Number needed: 480 a year, four to a machine. Two of them carry the top of a removable front panel, which weighs about 7 kg and is pulled straight forward to take it off. Pins locate its lower edge and magnets hold it shut.

Datum: the panel's front face, and the underside of its top flange.

- The panel is 1.5 mm sheet. Its top flange is folded back 20 mm, with an inside bend radius of 1.5 mm.
- At each hook the flange has a notch 7.6 mm wide, from 7 mm behind the front face to the flange's rear edge.
- Behind it is a steel frame rail, with its face at 22 mm, from 21.5 mm below the datum to 18.5 mm above.
- The hook carries the flange, centres the panel sideways and stops it from going in too far.
- The frame is welded and painted.

A flat profile does all three jobs, so the hook is laser cut from 6 mm S235 plate and welded by its 19 mm high back edge to the rail.

Its nose is a ledge level with the flange's underside, from 3.5 to 7 mm behind the panel's face. It starts just behind the bend's inside radius, which ends at 3 mm, so the flange lies flat. Behind the ledge the hook steps up 3 mm, into the notch. That step meets the notch's root and stops the panel going in, while nothing hinders it coming forward.

The 6 mm thickness leaves 0.8 mm each side in the notch, which centres the panel without jamming. The underside slopes down to the rail, so the section is deepest at the weld. Each hook carries only about 35 N. The step's upper front corner is rounded to 1 mm.

CAD program (OpenSCAD, mm):

```openscad
// Panel hook. The origin lies 10 mm behind the panel's front face, level with the
// underside of its top flange; y points back to the rail and z up.

$fn = 96;

TUBE = 40;
FRONT_POST_Y = 42;
PANEL_D = 20;
HOOK_T = 6;
HOOK_RISE = 3;
PANEL_PIN_D = 6;

back = FRONT_POST_Y - TUBE / 2 - PANEL_D / 2;

// Points of an arc around (x, y), from angle a to angle b.
function arc(x, y, r, a, b) =
    [for (t = [a : 360 / $fn : b]) [x + r * cos(t), y + r * sin(t)]];

// The profile is drawn in (y, z).
rotate([90, 0, 90])
    linear_extrude(HOOK_T, center = true)
        polygon(concat(
            [[back, -16], [back, HOOK_RISE]],
            arc(-PANEL_PIN_D / 2 + 1, HOOK_RISE - 1, 1, 90, 180),
            [[-PANEL_PIN_D / 2, 0], [-6.5, 0], [-6.5, -6]]
        ));
```
